Each lift motor of our drone hangs below an open metal frame at the end of a boom. This part joins motor to frame. Measure from the rotor axis, x pointing away from the boom.

The frame's flat underside has M3 threads at (26.5, 0), (-21, 11) and (-21, -11). Round the axis it is a ring, 38 mm inside and 46 mm outside. The sleeve that holds the boom, 26 mm in diameter, ends at x = -28 and reaches below this underside. The motor's base is 40 mm across, with four M3 threads 4 mm deep on a 25 mm circle, at 45° to x. A circlip holds its shaft at the top and should stay within reach.

Three 2 mm leads leave the motor upward, 15.5 mm from the axis on the +y side. They already carry a 12 × 5 mm plug and must not chafe; a split bush for a 6 mm hole is available. Cooling air should pass too. Thrust is 20 N upward, torque 0.4 N m. We use 120 a year.

Everything to be joined lies in two parallel planes, so a flat plate is enough: 2 mm 6061-T6, laser-cut, tumbled and anodised. Thrust pushes the plate up against the frame, so the frame screws carry only the torque, about 0.4 / 0.074 = 5 N each, and the motor's weight. The motor screws sit 6.5 mm inside the ring's edge, a short span for 5 N each. With M3 × 6 screws, 2 mm of plate leaves 4 mm in the motor's threads.

The outline follows the frame as a teardrop, 46 mm wide, with a nose round the single outer screw. Toward the boom it stops 1 mm short of the sleeve.

Four 6 mm holes lie on a 15.5 mm radius. Three pass air. The fourth takes the leads in the split bush, and a 4 mm gap opens it to the edge. The 2 mm leads go in sideways one by one, so a motor can be changed without cutting off its plug. A 10 mm centre hole leaves the circlip in reach.

The model, in CadQuery:

```python
"""Motor plate."""

import math
import cadquery as cq

M3_CLEAR = 3.4
SLEEVE_D = 26
SLEEVE_TO = -28
FRAME_R = 23
FRAME_NECK = -26
FRAME_TIP_X = 26.5
FRAME_TIP_R = 5.5
FRAME_FILLET = 4
PLATE_T, PLATE_SCREWS = 2, [(FRAME_TIP_X, 0), (-21, 11), (-21, -11)]
PLATE_LEADS_R = 15.5
PLATE_GAP = 4
BUSH_HOLE = 6
LIFT_CIRCLE = 25  # four M3 on a 25 circle


def frame_outline(start):
    """The teardrop of the motor mount's frame, from its neck at x = start round the tip."""
    neck_y, spread = SLEEVE_D / 2, math.acos((FRAME_R - FRAME_TIP_R) / FRAME_TIP_X)
    shoulder = math.atan2(neck_y, FRAME_NECK) - math.acos(FRAME_R / math.hypot(FRAME_NECK, neck_y))
    polar = lambda r, a, x=0: (x + r * math.cos(a), r * math.sin(a))
    middle = (shoulder + spread) / 2
    return (
        cq.Workplane("XY")
        .moveTo(start, -neck_y)
        .lineTo(start, neck_y)
        .lineTo(FRAME_NECK, neck_y)
        .lineTo(*polar(FRAME_R, shoulder))
        .threePointArc(polar(FRAME_R, middle), polar(FRAME_R, spread))
        .lineTo(*polar(FRAME_TIP_R, spread, FRAME_TIP_X))
        .threePointArc((FRAME_TIP_X + FRAME_TIP_R, 0), polar(FRAME_TIP_R, -spread, FRAME_TIP_X))
        .lineTo(*polar(FRAME_R, -spread))
        .threePointArc(polar(FRAME_R, -middle), polar(FRAME_R, -shoulder))
        .lineTo(FRAME_NECK, -neck_y)
        .close()
    )


plate = (
    frame_outline(SLEEVE_TO + 1)
    .extrude(PLATE_T)
    .edges("|Z")
    .filter(lambda e: abs(e.Center().x - FRAME_NECK) < 0.01)
    .fillet(FRAME_FILLET)
)
plate = (
    plate.faces(">Z")
    .workplane(origin=(0, 0, 0))
    .hole(2 * 5)  # clears the shaft's circlip
    .polarArray(LIFT_CIRCLE / 2, 45, 360, 4)
    .hole(M3_CLEAR)
    .pushPoints(PLATE_SCREWS)
    .hole(M3_CLEAR)
    .polarArray(PLATE_LEADS_R, 0, 360, 4)  # leads and cooling air
    .hole(BUSH_HOLE)
    .pushPoints([(0, PLATE_LEADS_R + FRAME_R / 2)])  # the leads are laid in from the edge, with their plug on
    .rect(PLATE_GAP, FRAME_R)
    .cutThruAll()
)

result = plate
```
